- Ties a valve spring to the valve's stem by way of two tapered keeper halves. Positions run down from the stem's tip.
- Keepers: together a cone, 11.2 mm across at 2.4 mm and 8.8 mm at 9.4 mm.
- Spring: its top end lies at 4 mm; 29 mm outside, 21.4 mm inside. It must be kept central.
- A tappet encloses both: 32 mm inside, with its underside 0.8 mm above the tip.
- Stem seal: its top is at 25 mm with the valve shut. The valve travels 12.5 mm toward it; keep at least 1.5 mm clear.
- Load: 310 to 680 N, up to 3,750 cycles a minute. Low mass matters.
- 600,000 a year.

The keepers wedge the part outward, and the spring's end rubs on it, so it needs a tough core under a hard skin: 16MnCr5, cold formed, pierced, case-hardened and tumbled. The shape has no undercuts, so it leaves the tools straight.

The flange is 1.6 mm thick and 27.6 mm across, a little inside the spring's edge to save mass. A 21 mm spigot centres the spring with 0.2 mm a side.

Below it a slim sleeve follows the cone down to 10.4 mm from the tip. At full lift that foot stands at 22.9 mm, 2.1 mm short of the seal.

The cone's half angle is 9.7 degrees, so 680 N spreads the sleeve with 4 kN in all. That is a hoop pull of 630 N, or 44 MPa even if the whole 8 mm of height were as thin as the 1.8 mm foot.

The model, in FreeCAD:

```python
"""Retainer. Its top face is z = 0, 2.4 mm below the stem's tip, and z runs up toward the tip."""

import FreeCAD as App
import Part
from FreeCAD import Vector

RETAINER_AT = 2.4
SPRING_AT = 4
CONE_TOP, CONE_FOOT, CONE_H = 11.2, 8.8, 7
SPRING_D = 29
WIRE = 3.8

rim, outer, spigot = RETAINER_AT - SPRING_AT, SPRING_D / 2 - 0.7, SPRING_D / 2 - WIRE - 0.2

profile = [
    (CONE_TOP / 2, 0),
    (outer, 0),
    (outer, rim),
    (spigot, rim),
    (spigot - 0.3, -3),
    (7.2, -3.6),
    (6.2, -CONE_H - 1),
    (CONE_FOOT / 2, -CONE_H - 1),
    (CONE_FOOT / 2, -CONE_H),
]


def has_radius(*radii):
    """A test for circular edges of any of the given radii."""
    return lambda e: isinstance(e.Curve, Part.Circle) and any(abs(e.Curve.Radius - r) < 1e-3 for r in radii)


wire = Part.makePolygon([Vector(x, 0, z) for x, z in profile + profile[:1]])
body = Part.Face(wire).revolve(Vector(0, 0, 0), Vector(0, 0, 1), 360)
body = body.makeFillet(0.5, list(filter(has_radius(outer, spigot - 0.3, 6.2), body.Edges)))
body = body.makeFillet(0.3, list(filter(has_radius(spigot), body.Edges)))

result = body
Part.show(result)
```
